Please design the input shaft of a small lifting jack, driven from either end at up to 1,500 rpm. Measure lengths from its middle.

There it drives a 32-tooth bronze wheel of module 1.375 at 16:1, right-handed, with a 20° pressure angle. The axes are 28 mm apart. Two angular contact bearings, 10 x 22 x 6, have their inner faces at ±17 mm and take the thrust: 430 N running, 840 N stalled. Seals for a 10 mm shaft run between 24.5 and 30.5 mm.

Outside the housing, from ±32 mm, couplings with a 10 mm bore reach 28 mm along the shaft, with 3 x 3 x 20 keys. One jack takes 1.5 N m, but the shaft may pass on another's torque, 3 N m in all. It is fitted endways through a 22 mm bore. The yearly number is 1,500.

A ratio of 16:1 on 32 teeth means a two-start worm. The wheel's pitch diameter is 44 mm, so the worm's is 2 × 28 - 44 = 12 mm and its outside 14.75 mm, which passes the 22 mm bore.

The shaft is 42CrMo4, turned with its worm in one piece, then nitrided for a hard face against bronze; bearing seats, seal tracks and flanks are ground. The tracks are plunge-ground, since a spiral left by turning would pump grease past the lips. Necks of 8.4 mm, just under the thread's root, let the threading tool run out. At 3 N m they see 16 × 3,000 / (π × 8.4³) = 26 MPa of torsion.

Shoulders of 12.5 mm pass thrust to the bearings, and 1 mm undercuts beside them let the grinding wheel run out. The seats are 10.01 mm. The seal tracks are 9.94 mm, so a bearing slides over them without scraping. Keyways are 2.98 mm wide to grip the keys, and centre holes serve turning and grinding.

The part in build123d (millimetres):

```python
"""Worm shaft."""

from math import ceil, pi, radians, tan
from build123d import *

WIDTH = 64
CENTRES = 28  # worm's axis to wheel's axis
EDGE = 0.5  # usual chamfer
PLAY = 0.06  # running and slip fits
MODULE = 1.375
TEETH = 32
STARTS = 2
PRESSURE = 20
WHEEL_PD = MODULE * TEETH
WORM_PD = 2 * CENTRES - WHEEL_PD
WORM_LEAD = round(pi * MODULE * STARTS, 3)
WORM_OD, WORM_ROOT, WORM_GAP = WORM_PD + 2 * MODULE, WORM_PD - 2.5 * MODULE, 0.9  # the gap's width at the root
BEARING_D = 10
BEARING_W = 6
JOURNAL_D = BEARING_D + 0.01  # m5
KEY_B, KEY_L, KEY_DEEP = 3, 20, 1.8  # DIN 6885 A 3 x 3 x 20
END_D, END_X = 10, 60
TRACK_D, TRACK_X = END_D - PLAY, WIDTH / 2  # h11 seal track, which the bearing passes without touching
WORM_X, NECK_D, NECK_X = 10, 8.4, 13.5
SHOULDER_D, SHOULDER_X = 12.5, 17
CREST_X, FLARE_X = WORM_X - (WORM_OD - NECK_D) / 2, NECK_X + (SHOULDER_D - NECK_D) / 2  # the neck's sides lie at 45 degrees
UNDERCUT_D, UNDERCUT_W = 9.6, 1  # lets the grinding wheel run out at the shoulder
CENTRE_D = 3  # 60 degree centre holes
KEYWAY_B = KEY_B - 0.02  # P9
KEY_X = END_X - 2 - KEY_L / 2
SHIM_X = SHOULDER_X + BEARING_W


def turned(*profile):
    """A body of revolution about z, from (diameter, z) corners."""
    with BuildPart(mode=Mode.PRIVATE) as body:
        with BuildSketch(Plane.XZ):
            Polygon(*[(d / 2, z) for d, z in profile], align=None)
        revolve(axis=Axis.Z)
    return body.part


def centre_hole(d):
    """A 60 degree cone, down from z = 0."""
    return turned((0, 0), (d, 0), (0, -d / 2 / tan(radians(30))))


def thread_gap(root, mouth, gap, angle, lead):
    """One turn of a right-hand thread's gap, starting on +x at z = 0."""
    wide = gap + abs(mouth - root) * tan(radians(angle / 2))
    with BuildPart(mode=Mode.PRIVATE) as turn:
        with BuildLine():
            path = Helix(lead, lead, root / 2)
        with BuildSketch(Plane.XZ):
            Polygon((root / 2, -gap / 2), (mouth / 2, -wide / 2), (mouth / 2, wide / 2), (root / 2, gap / 2), align=None)
        sweep(path=path, is_frenet=True)
    return turn.part


def thread_turns(low, high, pitch, starts=1):
    """The heights at which turns begin, to cover low to high."""
    return [k * pitch for k in range(int(low // pitch) - starts, ceil(high / pitch) + 1)]


with BuildPart() as shaft:
    add(turned((0, 0), (WORM_OD, 0), (WORM_OD, CREST_X), (NECK_D, WORM_X), (0, WORM_X)))
    mirror(about=Plane.XY)
    gap = thread_gap(WORM_ROOT, WORM_OD + 0.4, WORM_GAP, 2 * PRESSURE, WORM_LEAD)
    for z in thread_turns(-WORM_X, WORM_X, WORM_LEAD / STARTS, STARTS):
        add(Pos(0, 0, z) * gap, mode=Mode.SUBTRACT)
    with BuildPart(mode=Mode.PRIVATE) as end:
        add(turned((0, WORM_X), (NECK_D, WORM_X), (NECK_D, NECK_X), (SHOULDER_D, FLARE_X), (SHOULDER_D, SHOULDER_X), (UNDERCUT_D, SHOULDER_X),
                   (UNDERCUT_D, SHOULDER_X + UNDERCUT_W), (JOURNAL_D, SHOULDER_X + UNDERCUT_W), (JOURNAL_D, SHIM_X), (TRACK_D, SHIM_X),
                   (TRACK_D, TRACK_X), (END_D, TRACK_X), (END_D, END_X - EDGE), (END_D - 2 * EDGE, END_X), (0, END_X)))
        add(Pos(0, 0, END_X) * centre_hole(CENTRE_D), mode=Mode.SUBTRACT)
        with BuildSketch(Plane.YZ.offset(END_D / 2)):  # keyway
            with Locations((0, KEY_X)):
                SlotOverall(KEY_L, KEYWAY_B, rotation=90)
        extrude(amount=-KEY_DEEP, mode=Mode.SUBTRACT)
    add([end.part, end.part.rotate(Axis.X, 180)])

result = shaft.part
```
